- Tray of a plug-in battery for a toy aircraft, handled by children. Measured from the middle of its front edge, at the underside.
- Inside: a soft lithium pouch 25 x 40 x 8, and ahead of it a circuit board 25 x 7.6 x 1.7 with a plug 7 wide and 4.4 high facing forward and a micro-USB socket facing sideways.
- A lid closes the tray at a height of 10.2. At the rear the lid has a springy latch 11 wide, its underside 0.5 below the tray's rim, which the thumb presses down. Just ahead of the latch, 52.3 to 53.7 from the front, a cross rib of the lid reaches 2.5 down into the tray.
- The battery slides into a tunnel 28.5 wide and 11.65 high, whose mouth is 67 from the front stop. The fingers need a hold outside it.
- On the way in, the aircraft's pins push the board back; none of that push may reach the pouch.
- The pouch may swell a little with age.
- Quantity: 200,000 a year.

The pouch must never feel the plug, and that sets the inside. I mould the tray in ABS with 1 mm walls. The board lies on four ribs between two front stops and a cross wall 0.9 mm thick. The wall takes the push of the pins and stands about 0.5 mm clear of the pouch. A rib behind the pouch leaves it another 0.4 to 0.5 mm, and 1.2 mm stays free above it for swelling.

The tray is 28 mm wide, which gives 0.25 mm of play each side in the tunnel. It is 75 mm long, so 8 mm stand out of the mouth. Three ribs, 0.5 mm proud at the sides and 0.4 mm underneath, give finger and thumb a hold there.

Plug, charging socket and latch each have a notch open to the rim, so the mould needs no slide. The floor of the latch's notch also stops the latch before it is bent too far.

The latch's notch leaves an opening 2.7 mm high under the latch, and a child can push a nail through it. The rib behind the pouch therefore stands 6.4 mm above the floor, with the draft of the cross wall; it ends 0.3 mm under the lid's rib and shuts the way. A rib 2.9 mm high would keep the pouch in place as well, but would leave 3.8 mm there and let the nail into the pouch.

CAD program (CadQuery, mm):

```python
"""Battery case. The middle of its front edge, at the underside, lies at (0, -13, 5); the front faces -y, and z points up."""

from math import radians, tan
import cadquery as cq

WALL = 1.2
ROOT_R = WALL / 3
TAIL = 54.0
PACK_W = 28.0
PACK_H = 11.4
PACK_FRONT = -13.0
PACK_Z = 5.0
PACK_WALL = 1.0
PACK_END, GRIP_RIBS = TAIL + 8, (TAIL + 2, TAIL + 4, TAIL + 6)  # the grip that stands out of the tail
CELL, CELL_FRONT, CELL_BOARD = (25.0, 40.0, 8.0), -1.3, (-10.4, -2.8, 1.7)  # the cell's board: from y, to y, thickness with its parts
LATCH_W = 11.0
PLUG = (7.0, 4.4)


def slope(angle):
    return tan(radians(angle))


def drafted(x0, x1, y0, y1, z0, z1, draft, radius=0.0, inset=0.0):
    """The oblong, moved in by inset at z0, narrowing by its draft toward z1."""
    outlines = []
    for d, z in ((inset, z0), (inset + abs(z1 - z0) * slope(draft), z1)):
        outline = (
            cq.Workplane("XY", origin=((x0 + x1) / 2, (y0 + y1) / 2, z))
            .rect(x1 - x0 - 2 * d, y1 - y0 - 2 * d)
            .val()
        )
        if radius:
            outline = outline.fillet2D(max(radius - d, 0.3), outline.Vertices())
        outlines.append(outline)
    return cq.Workplane(obj=cq.Solid.makeLoft(outlines, True))


def slab(x0, x1, y0, y1, z0, z1):
    return cq.Workplane("XY", origin=(x0, y0, z0)).box(x1 - x0, y1 - y0, z1 - z0, centered=False)


def notch(half_bottom, half_top, z0, z1, y, length):
    """A notch that widens upward, drawn along y."""
    return (
        cq.Workplane("XZ", origin=(0, y, 0))
        .polyline([(half_bottom, z0), (half_top, z1), (-half_top, z1), (-half_bottom, z0)])
        .close()
        .extrude(-length)
    )


def add_cross_rib(body, y0, y1, top):
    """A rib from side wall to side wall, with a radius where it meets the walls and the floor."""
    rib = drafted(-PACK_W / 2 + 0.6, PACK_W / 2 - 0.6, y0, y1, top, PACK_Z + 0.5, -0.55)
    around = cq.selectors.BoxSelector((-PACK_W / 2, y0 - 0.2, PACK_Z + 0.5), (PACK_W / 2, y1 + 0.2, top + 0.1))
    crest = cq.selectors.BoxSelector((-1, y0 - 0.2, top - 0.1), (1, y1 + 0.2, top + 0.1))
    return body.union(rib).edges(around - crest).fillet(ROOT_R)


PACK_SEAM = PACK_Z + PACK_H - WALL
CELL_BOARD_Z = PACK_SEAM - PLUG[1]
CELL_BOARD_TOP = CELL_BOARD_Z + CELL_BOARD[2]
PACK_OUTLINE = (-PACK_W / 2, PACK_W / 2, PACK_FRONT, PACK_END)

case = drafted(*PACK_OUTLINE, PACK_SEAM, PACK_Z, 0.7, radius=1.5).edges("<Z").fillet(PACK_WALL + 0.3)
for y in GRIP_RIBS:  # for finger and thumb
    case = case.union(
        drafted(-PACK_W / 2 - 0.5, PACK_W / 2 + 0.5, y - 0.55, y + 0.55, PACK_SEAM, PACK_Z - 0.4, 0.7, radius=0.4)
    )
room = drafted(*PACK_OUTLINE, PACK_SEAM, PACK_Z + PACK_WALL, 0.7, radius=1.7, inset=PACK_WALL)
case = case.cut(room.edges("<Z").fillet(PACK_WALL / 2))

# the rib behind the cell ends 0.3 under the lid's rib, so that no nail gets in from under the latch
cell_end = CELL_FRONT + CELL[1]
case = add_cross_rib(case, cell_end + 0.5, cell_end + 1.4, PACK_Z + PACK_WALL + 6.4)

# the board lies on four ribs between two stops and a bulkhead, which takes the push on its plug and keeps it off the cell
(front, back, _), floor, top = CELL_BOARD, PACK_Z + 0.5, CELL_BOARD_TOP - 0.2
case = add_cross_rib(case, back + 0.05, back + 0.95, top)

board_ribs = (-9, -2.5, 2.5, 9)
for x in board_ribs:
    case = case.union(drafted(x - 0.45, x + 0.45, PACK_FRONT + 0.6, back + 0.5, CELL_BOARD_Z, floor, -0.55))
roots = []
for x in board_ribs:
    roots += case.edges(
        cq.selectors.BoxSelector((x - 0.6, PACK_FRONT + 0.6, floor), (x + 0.6, back + 0.5, CELL_BOARD_Z - 0.1))
    ).vals()
case = case.newObject(roots).fillet(PACK_WALL / 3)

for x in (-9, 9):
    case = case.union(slab(x - 0.45, x + 0.45, PACK_FRONT + 0.6, front - 0.05, CELL_BOARD_Z, top))

# for the plug, the charging socket and the latch, whose notch is also its stop
case = (
    case.cut(notch(PLUG[0] / 2, PLUG[0] / 2 + 0.2, PACK_SEAM - PLUG[1], PACK_SEAM + 0.1, PACK_FRONT - 1, 2.6))
    .cut(slab(PACK_W / 2 - 1.6, PACK_W / 2 + 1, front - 0.2, back + 0.2, PACK_SEAM - 2.9, PACK_SEAM + 0.1))
    .cut(notch(LATCH_W / 2 + 0.4, LATCH_W / 2 + 0.6, PACK_SEAM - 3.2, PACK_SEAM + 0.1, PACK_END - 1.6, 2.6))
)

result = case
```
